- Sloping tray that holds 40 sheets, up to 216 mm wide, in front of a feeder. Paper load about 2 N.
- Datum: middle of the upper edge, on the paper face; x negative toward the feeder, z square to the face.
- The feeder's deck begins at x = -191.4, 0.6 mm below the face.
- Side covers at |y| = 114. Behind them, walls at |y| = 116.5 to 119 have slots from x = -186.2 to -139.8, with their floor at z = -3; the covers hold down what lies in them.
- Two width guides with 8 mm stems at x = -166 move from |y| = 31 to 110.7. A pinion on a 5 mm post at (-166, 0) joins their racks, 3 mm thick, with backs 11.5 mm from its axis.
- A 90 mm wide extension slides out by 90 mm under the face and must stop at both ends.
- A cover carries the extension from below. It reaches from x = -150 to -30, is 106 mm wide and has its upper side at z = -9.2. Four 2.2 mm tapping screws hold it to the tray, at x = -140 and -35, |y| = 48.5.
- Visible, and touched daily.
- 40,000 a year.

Sheets slide on the upper face, so it has to be smooth and free of gate marks. The tray is injection moulded in ABS, with a smooth cavity and the gate at the end that disappears into the feeder. The ribs under the face are 1.2 mm thick, 60% of the 2 mm skin, because at 1.6 mm, or 80%, they would leave sink marks on it. For the same reason the pinion's boss and the four bosses of the extension's cover are cored 0.9 mm into the skin.

It is 191 mm long and 227 mm wide, 0.5 mm clear of each side cover. Two tabs, 3 mm thick, drop into the wall slots and are trapped there, so the tray needs no screws of its own. A skirt stiffens the 2 mm skin and deepens from 4.5 mm at the tip to 15 mm. Its outer face widens by 1 degree toward the lower edge. Below each tab that would make an undercut of 0.2 mm, which would lock the tray in a plain two-part mould. There the face leans 1 degree the other way, which leaves the edge 1.5 mm thick.

Everything that moves is guided from below by moulded ribs. Slots 8.4 mm wide pass the guides' stems. A rib behind each rack, 0.2 mm away, keeps it in mesh, and a 5 mm boss carries the pinion. Two ribs 90.4 mm apart guide the extension, and two cross ribs stop it both ways. A notch at the tip, 17 mm deep, leaves room to grip it.

CAD program (FreeCAD, mm):

```python
"""Input tray."""

import math

import FreeCAD as App
import Part
from FreeCAD import Vector

SIDES = (-1, 1)
THIN = 2
RIB = 1.2  # 60% of the skin, against sink marks
DRAFT = 0.6
PLAY = 0.2
SMALL_BOSS_D = 5
SMALL_PILOT_D = 1.8
FRONT = -143
REAR = 157
TRAY_L = 191
TRAY_W = 227
SKIRT = [(0, -4.5), (-120, -15)]
EXTENSION_X, EXTENSION_W, EXTENSION_Z, NOTCH_X, PULL_OUT = (-62, 90), 90, (-9, -5.5), -17, 90
TAB_X, TAB_T, TRAY_COVER_X, TRAY_RIB_Y = (-186, -140), 3, (-150, -30), 82
TAB_RELIEF = 0.5
TRAY_SCREWS = [(x, s * 48.5) for x in (-140, -35) for s in SIDES]
GUIDE_Y = 45
GUIDE_TRAVEL = 63.5
FENCE_T = 2.2
PINION_X = -166
PINION_Z = (-6.1, -THIN)
FELT_WASHER = (9, 5.3, 3)
PINION_BOSS_Z = PINION_Z[0] - 0.9 * FELT_WASHER[2]
STEM_Y = (31, GUIDE_Y + FENCE_T)
STEM_W = 8
RACK_T = 3
RACK_BACK = 11.5
WALL_Y = (116.5, 119)

half, track, (low, high) = TRAY_W / 2, EXTENSION_W / 2 + PLAY, EXTENSION_Z
depth = SKIRT[1][1]


def block(x, y, length, width, start, end, draft=0):
    """A block centred on x, y that narrows by its draft from start to end."""
    height = abs(end - start)
    lean = height * math.tan(math.radians(draft))
    a, b = length / 2, width / 2
    solid = Part.makeWedge(-a, 0, -b, lean - b, lean - a, a, height, b, b - lean, a - lean)
    solid.rotate(Vector(0, 0, 0), Vector(1, 0, 0), 90 if end > start else -90)
    solid.translate(Vector(x, y, start))
    return solid


def cone(diameter, x, y, start, end):
    """A round post or core that narrows by the draft from start to end."""
    height = abs(end - start)
    radius = diameter / 2
    return Part.makeCone(
        radius,
        radius - height * math.tan(math.radians(DRAFT)),
        height,
        Vector(x, y, start),
        Vector(0, 0, 1 if end > start else -1),
    )


def shell_block(inset, top):
    """The tray's rounded plan, inset and drawn up from the skirt's depth."""
    length = TRAY_L + 9 - inset
    height = top - depth
    radius = 5 - inset
    solid = block(-inset - length / 2, 0, length, TRAY_W - 2 * inset, depth, top, 1)
    # The far corners stay square, as the profile trims them off
    x, y = -inset - radius, half - inset - radius
    for s in SIDES:
        corner = Part.makeBox(
            2 * radius, 2 * radius, height, Vector(x, y if s > 0 else -y - 2 * radius, depth)
        )
        centre = Vector(x, s * y, depth)
        rounding = Part.makeCone(
            radius,
            radius - height * math.tan(math.radians(1)),
            height,
            centre,
            Vector(0, 0, 1),
            90,
        )
        if s < 0:
            rounding.rotate(centre, Vector(0, 0, 1), -90)
        solid = solid.cut(corner).fuse(rounding)
    return solid.removeSplitter()


def pads(x0, x1, y0, y1, start, end, draft=0):
    """A pad on each side of the tray, extruded down from start to end."""
    return [
        block((x0 + x1) / 2, s * (y0 + y1) / 2, x1 - x0, y1 - y0, start, end, draft)
        for s in SIDES
    ]


def bosses(body, points, root, tip, sunk=0):
    """Screw bosses, cored down to the wall and by sunk into it."""
    posts = [cone(SMALL_BOSS_D, x, y, root, tip) for x, y in points]
    pilots = [cone(SMALL_PILOT_D, x, y, tip, root + sunk) for x, y in points]
    return body.fuse(posts).cut(pilots)


tray = shell_block(0, 0)
top_face = max(tray.Faces, key=lambda face: face.CenterOfMass.z)
tray = tray.makeFillet(1, top_face.Edges)
tray = tray.cut(shell_block(THIN, -THIN))
tray = tray.fuse(
    pads(TRAY_COVER_X[0] - 1, -1, TRAY_RIB_Y - RIB / 2, TRAY_RIB_Y + RIB / 2, -THIN, depth, DRAFT)
)

outline = [*SKIRT, (2 - TRAY_L, depth), (-TRAY_L, -THIN), (-TRAY_L, 1), (0, 1), SKIRT[0]]
profile = Part.Face(Part.makePolygon([Vector(x, REAR, z) for x, z in outline]))
tray = tray.common(profile.extrude(Vector(0, FRONT - REAR, 0)))

# Below the tabs the skirt's outer face leans inward, to leave the mould's lower half
tray = tray.cut(
    [
        block(
            sum(TAB_X) / 2,
            s * (half - TAB_RELIEF + 2.5),
            TAB_X[1] - TAB_X[0] + 2 * TAB_RELIEF,
            5,
            depth,
            -TAB_T,
            1,
        )
        for s in SIDES
    ]
)

tray = tray.fuse(pads(*TAB_X, half - THIN, WALL_Y[1], 0, -TAB_T))
# the extension's track
tray = tray.fuse(
    pads(EXTENSION_X[0] - PULL_OUT + 2, -0.5, track, track + RIB, -THIN, low - PLAY, DRAFT)
)
# keeps a rack in mesh
tray = tray.fuse(
    [
        block(PINION_X + s * (RACK_BACK + PLAY + RIB / 2), 0, RIB, 40, -THIN, -THIN - RACK_T)
        for s in SIDES
    ]
)
tray = tray.cut(
    pads(
        PINION_X - STEM_W / 2 - PLAY,
        PINION_X + STEM_W / 2 + PLAY,
        STEM_Y[0],
        STEM_Y[1] + GUIDE_TRAVEL,
        0,
        -THIN,
    )
)

# Cross ribs bear on the extension and stop it both ways
tray = tray.fuse(
    [
        block(x, 0, RIB, 2 * track + RIB, -THIN, high, DRAFT)
        for x in (NOTCH_X - RIB / 2, EXTENSION_X[0] + THIN + RIB / 2)
    ]
)
tray = tray.cut(
    block(
        (NOTCH_X - 0.1 + 5) / 2, 0, 5 - NOTCH_X + 0.1, 2 * (track + 0.1), 0, low - 1, DRAFT
    )
)

tray = bosses(tray, TRAY_SCREWS, -THIN, low - PLAY, 0.9)
tray = bosses(tray, [(PINION_X, 0)], -THIN, PINION_BOSS_Z, 0.9)

result = tray.removeSplitter()
Part.show(result)
```
